On each side of a powered walker's rear chassis, one part joins a driven wheel, two cross plates, a battery rail and the electronics box; ten are needed a year. Measured from the wheel axle, M6 screws enter the 10 mm cross plates 55 mm ahead and 223 mm behind, at 2.5 mm below and 41.5 mm above; M5 rail screws lie 60 and 200 mm behind, 28 mm below; and the box's M5 screws come down square to its underside, which slopes 5° to the rear, at 23 mm behind and 112 mm up, and at 204 mm behind and 96 mm up. Gearmotor and bearing housing clamp the part between them with four M5 screws on a 50 mm circle round a 25 mm turning shaft, the floor is 90 mm below the axle, and the wheel pushes up with 425 N, 49 mm outboard of the part's inner face.

Everything bolts to the two flat faces or to the edges, so a flat plate does the job. I cut it by laser from 10 mm 6061-T6, then drill the threads and small holes.

The wheel's offset twists it, about a fore-and-aft line, by 425 × 49 = 21 N m. If the front screw line took all of that, the 66 mm of height left there beside the two holes would see about 10 MPa of shear. The thickness is needed for the top edge, where M5 threads run down the middle of the plate with 2.5 mm on each side.

The top edge follows the box's 5° slope. A 30 mm hole clears the 25 mm shaft. The lowest corner stays 42 mm above the floor. A window 130 mm long behind the axle saves about 0.27 kg, and its corners have a 10 mm radius. The holes go right through and the edge threads lie at mid-thickness, so the same piece turns over for the other side.

CAD program (OpenSCAD, mm):

```openscad
// Chassis side. x runs to the rear and y up from the floor, with the wheel axle at (560, 90); z runs through the thickness. A name's Y is x here, and its Z is y.

$fn = 96;
eps = 0.01;

// M5 thread pitch and core, and clearance holes for M5 and M6
PITCH_5 = 0.8;
CORE_5 = 4.2;
CLEAR_5 = 5.5;
CLEAR_6 = 6.6;
AXLE_Y = 560;
WHEEL_D = 180;
PLATE_T = 10;
CROSS_Y = [500, 778];
CROSS_Z = 72;
CROSS_H = 75;
CROSS_BOLT = 22;
SIDE_OVERHANG = 3;
WHEEL_BOLT_R = 25;
TRAY_Z = 68;
TRAY_RAIL = 12;
TRAY_RAIL_BOLTS = [620, 760];
BOX_Y = 570;
BOX_Z = 203;
BOX_LEAN = 5;
BOX_D = 208;
BOX_BOLT_Y = 13;
AXLE_Z = WHEEL_D / 2;
TRAY_RAIL_Z = TRAY_Z - TRAY_RAIL / 2;
CROSS_BOLTS = [for (s = [-1, 1]) CROSS_Z + CROSS_H / 2 + s * CROSS_BOLT];

front = CROSS_Y[0] - SIDE_OVERHANG;
rear = CROSS_Y[1] + PLATE_T + SIDE_OVERHANG;

function polar(r, angle) = r * [cos(angle), sin(angle)];

function unit(v) = v / norm(v);

function under_box(y, radius = 0) =
    [BOX_Y + y * cos(BOX_LEAN), BOX_Z - y * sin(BOX_LEAN), radius];

// The arc that rounds corner p between its neighbours a and b
function rounded(a, p, b, r) =
    let (
        u = unit(a - p),
        v = unit(b - p),
        half = acos(u * v) / 2,
        centre = p + unit(u + v) * r / sin(half),
        from = p + u * r / tan(half) - centre,
        start = atan2(from[1], from[0]),
        turn = sign(v[0] * u[1] - v[1] * u[0]) * (180 - 2 * half),
        steps = max(2, ceil($fn * abs(turn) / 360))
    )
    [for (k = [0 : steps]) centre + polar(r, start + turn * k / steps)];

// A closed outline through [x, y, corner radius]
module outline(corners) {
    n = len(corners);
    xy = [for (c = corners) [c[0], c[1]]];
    polygon([
        for (i = [0 : n - 1])
            each corners[i][2] > 0
                ? rounded(xy[(i + n - 1) % n], xy[i], xy[(i + 1) % n], corners[i][2])
                : [xy[i]]
    ]);
}

// Plain holes through the plate
module holes(spots, d) {
    for (spot = spots)
        translate([spot[0], spot[1], -eps])
            cylinder(d = d, h = PLATE_T + 2 * eps);
}

// Blind M5 threads two pitches longer than the screw needs, drilled two more.
module tapped(engaged) {
    translate([0, 0, -eps]) {
        cylinder(d = 5, h = engaged + 2 * PITCH_5 + eps);
        cylinder(d = CORE_5, h = engaged + 4 * PITCH_5 + eps);
    }
}

module chassis_side() {
    difference() {
        linear_extrude(PLATE_T)
            outline([
                [front, CROSS_Z, 3],
                [530, 50, 10],
                [rear, 42, 8],
                [rear, under_box(BOX_D)[1] - 1, 4],
                under_box(BOX_D),
                under_box(4, 3),
                [533, CROSS_Z + CROSS_H - 1, 6],
                [front, CROSS_Z + CROSS_H - 1, 2]
            ]);

        translate([0, 0, -eps])
            linear_extrude(PLATE_T + 2 * eps)
                outline([[625, 85, 10], [755, 85, 10], [755, 158, 10], [625, 168, 10]]);

        holes([[AXLE_Y, AXLE_Z]], 30);
        holes([for (k = [0 : 3]) [AXLE_Y, AXLE_Z] + polar(WHEEL_BOLT_R, 45 + 90 * k)], CLEAR_5);
        holes([for (y = CROSS_Y, z = CROSS_BOLTS) [y + PLATE_T / 2, z]], CLEAR_6);
        holes([for (y = TRAY_RAIL_BOLTS) [y, TRAY_RAIL_Z]], CLEAR_5);

        translate([BOX_Y, BOX_Z, PLATE_T / 2])
            rotate([0, 0, -BOX_LEAN])
                for (y = [BOX_BOLT_Y, BOX_D - BOX_BOLT_Y])
                    translate([y, 0, 0])
                        rotate([90, 0, 0])
                            tapped(8);
    }
}

chassis_side();
```
